- Fixes and seals the open pleat ends of a HEPA pack in one long rail of its frame. No unfiltered air may pass.
- Datum: the rail's inner wall (depth 0).
- The rail is a channel, 50 wide between its lips and 10 deep, and 1095 long between the end rails.
- The pack has 320 pleats over 1089 length, 48 high, of 0.5 mm glass-fibre paper. Its cut ends stand 2 from the wall. It lies against the lip on the room side, which leaves 2 free at the other lip.
- Air pressure across the pack is up to 340 Pa, about 180 N in all, shared by the frame's sides.
- One face lies in the cleaned air of an ISO 5 room, so it must not shed or crumble.
- 600 a year.

Every pleat is open at its end, so the seal has to flow round 320 folds of paper and still hold them. I pour a two-part polyurethane into the rail while the filter stands on that side. The rail is the mould, so there is no tool to pay for, and the resin finds its own level.

I fill it 6 mm deep. The first 2 mm run under the paper's ends and bond to the wall, and the other 4 mm grip the pleats on both faces. The level stays 4 mm below the edge of the lips, so nothing runs over into the open face.

Strength is no concern. Even if one side took all 180 N, the bond to the wall, 1095 x 50 mm, would see 0.003 MPa. Each pour takes about 0.3 litres.

CAD program (CadQuery, mm):

```python
"""Potting."""

import cadquery as cq

ALU = 1.5  # wall of the frame's rails
LENGTH = 1210
WIDTH = 600
KNIFE = 50
FILTER_DEPTH = 53
TROUGH = 12
FILTER_IN = KNIFE + TROUGH / 2 + ALU
MEDIA, POTTING, END_POTTING, POTTED = 0.5, 6, 3, 4  # the pleats' ends stand this deep in the potting
PACK_SIZE = (LENGTH - 2 * (FILTER_IN + END_POTTING), WIDTH - 2 * (FILTER_IN + POTTING - POTTED), 48)
PLEATS = 160  # at twice their pitch


def row(first, last, count):
    return [first + (last - first) * k / (count - 1) for k in range(count)]


def pleat_section():
    half, depth = PACK_SIZE[0] / 2, PACK_SIZE[2]
    folds = [(x, depth * (k % 2)) for k, x in enumerate(row(MEDIA - half, half - MEDIA, 2 * PLEATS + 1))]
    slope = depth * MEDIA * PLEATS / half  # upright thickness of the slanted sheet
    under, over = [(x, max(z - slope, 0)) for x, z in folds], [(x, max(z, slope)) for x, z in folds]
    last_leaf = [(half, 0), (half, depth), (half - MEDIA, depth)]
    return [*under, *last_leaf, *over[::-1], *[(-x, z) for x, z in last_leaf[::-1]]]


height = FILTER_DEPTH - 2 * ALU
pleats = (
    cq.Workplane(cq.Plane(origin=(0, height / 2, POTTING), xDir=(1, 0, 0), normal=(0, 0, -1)))
    .polyline(pleat_section())
    .close()
    .extrude(POTTED)
)
potting = (
    cq.Workplane("XY")
    .box(LENGTH - 2 * FILTER_IN, height, POTTING, centered=(True, True, False))
    .cut(pleats)
)

result = potting
```
